Each end of a rocking bed in a tube loader turns in a bush, 10 mm outside and 6.5 mm long under its flange, that is inserted from inside through a 2 mm steel wall; the part wanted lies on the wall's outside and gives the bush its seat. From the pivot axis, x forward and z up, it also holds a locking solenoid with an M12 x 1 nose 7 mm long at x = 9.9, z = -26.9, which sees 60 N across its bolt, and an M5 x 0.5 sensor at x = -18, z = -9, and it must clear an 8 mm nut at z = -36. A crank sweeps past 9 mm from the wall. One design serves both ends, 600 a year, in a humid cabinet.

Bush, lock and sensor must keep their places relative to one another, and thin sheet can neither hold a bush nor carry fine threads. So one milled plate takes all three.

It is 8 mm thick: enough for the solenoid's 7 mm nose, and 1 mm short of the crank. After the 2 mm wall, 4.5 mm of the bush sits in the reamed 10 mm bore. Aluminium 6061 needs no coating here and is easily milled in two set-ups.

The outline is 54 x 62 mm, set 13 mm below the pivot because lock and nut lie there. A 9 mm hole clears the nut and leaves a 3 mm web to the lock's thread.

Three M3 threads take countersunk screws from the bed's side. All holes go straight through, so the same plate fits left and right; at the end without a lock its threads stay empty.

The model, in OpenSCAD:

```openscad
// Pivot plate.

$fn = 96;

ROCK = 45;  // the bed's swing; on the bed, u runs forward and w up from the pivot
BED_FLOOR = -20;
LOCK_HOLE = [26, -12];
LEVEL_HOLE = [-18, -9];
PIVOT_SCREWS = [[-15, 10], [15, 10], [-15, -24]];
BUFFER_Z = (BED_FLOOR - 5) / cos(ROCK + 1);

SIZE = [54, 62];
CORNER = 5;
THICK = 8;

// [x, z] from the pivot of a point on the bed while it is tilted for piercing.
function tilted(p) = [
    p[0] * cos(ROCK) + p[1] * sin(ROCK),
    -p[0] * sin(ROCK) + p[1] * cos(ROCK)
];

LOCK_AT = tilted(LOCK_HOLE);

module holes(d, centres = [[0, 0]]) {
    for (at = centres)
        translate(at) circle(d = d);
}

module profile() {
    difference() {
        translate([0, -13])
            offset(r = CORNER)
                square([SIZE[0] - 2 * CORNER, SIZE[1] - 2 * CORNER], center = true);
        holes(9, [[0, BUFFER_Z]]);  // clears the buffer's nut
        holes(10);  // reamed for the bush
        holes(12, [LOCK_AT]);  // M12 x 1
        holes(5, [LEVEL_HOLE]);  // M5 x 0.5
        holes(3, PIVOT_SCREWS);
    }
}

translate([0, THICK, 0])
    rotate([90, 0, 0])
        linear_extrude(height = THICK)
            profile();
```
